We need a support for the steering angle sensor, one on each side of the robot and eight a year.

It stands against the vertical face of a 25 mm T-slot rail. From the rail's underside as datum, the slot's centre is 12.5 mm up and takes M6 nuts. On top of the rail lies the steering head's block, 25 mm high and flush with the same face, so it stands right behind the support from 25 to 50 mm. The sensor is carried by a 3 mm plate that must lie level, its underside 92 mm above the datum. The plate has two M4 clearance holes, 32 mm apart along the rail and 5 mm out from the rail's face.

The steering axis is 57.5 mm from that face, on the rail's other side, so any lean of the support becomes a sensor error. A 50 N knock at the top may bend it by no more than 0.1 mm.

The sensor's 3 mm lead comes down the support and must not flap. The site is dusty and the robot shakes.

Stiffness matters more than strength here. I use a plain length of 6061-T6 flat bar, 50 × 10 mm and 92 mm high, sawn a little long, milled square at the top, drilled and tapped. A saw cut alone won't do there: 0.1 mm out of square across the 10 mm would put the plate 0.6 mm off level at the steering axis.

The weak direction is away from the rail. A 50 N knock acts 79.5 mm above the rail screws and bends the 10 mm thickness by 0.03 mm, at under 7 MPa. That leaves most of the 0.1 mm for the joint.

The head block must not stand proud of the rail's face, as 0.1 mm there would tip the top of the post by 0.4 mm. Set it flush with a straightedge before its screws are tightened.

Two 6.6 mm holes at 12.5 mm height, 32 mm apart, take M6 screws into the slot. Two screws stop the post from turning, which a single one would not.

The top has two M4 threads, 10 mm deep, also 32 mm apart. In a 10 mm bar they keep 3 mm of metal on each side, and lie 5 mm from the rail's face as the plate requires.

Three 4 mm holes up the middle, at 54, 61 and 74 mm, are for the lead's cable ties. Each tie goes through its hole and round one edge of the post, so the hole must be open behind. At an even spacing the lowest would sit at 48 mm and span 46 to 50 mm, where the head block closes it from behind. At 54 mm it clears the block by 2 mm and keeps 3 mm of metal below the next hole. The post is symmetrical, so one version fits both sides.

The model, in OpenSCAD:

```openscad
// Sensor post.

$fn = 96;
eps = 0.01;

M4_PITCH = 0.7;
M6_CLEAR = 6.6;

BAR = 25;
HALF = BAR / 2;
SENSOR_POST_W = 50;
SENSOR_POST_T = 10;
SENSOR_POST_H = 92;
SENSOR_POST_SCREWS = [-16, 16];
SENSOR_POST_TIES = [54, 61, 74];  // cable ties, all above the head block

// Hole through the thickness of the post.
module cross_hole(y, z, d) {
    translate([0, y, z])
        rotate([0, 90, 0])
            cylinder(d = d, h = SENSOR_POST_T + 1, center = true);
}

// Tapped hole going down from the origin, with its core hole and drill point.
module tapped(size, pitch, depth) {
    d = size - pitch;
    drill_depth = depth + 3 * pitch;
    rotate_extrude()
        polygon([
            [0, eps],
            [0, -drill_depth - 0.3 * d],
            [d / 2, -drill_depth],
            [d / 2, -depth],
            [size / 2, -depth],
            [size / 2, eps]
        ]);
}

difference() {
    translate([-SENSOR_POST_T / 2, -SENSOR_POST_W / 2, 0])
        cube([SENSOR_POST_T, SENSOR_POST_W, SENSOR_POST_H]);

    for (y = SENSOR_POST_SCREWS) {
        cross_hole(y, HALF, M6_CLEAR);
        translate([0, y, SENSOR_POST_H])
            tapped(4, M4_PITCH, 10);
    }

    for (z = SENSOR_POST_TIES)
        cross_hole(0, z, 4);
}
```
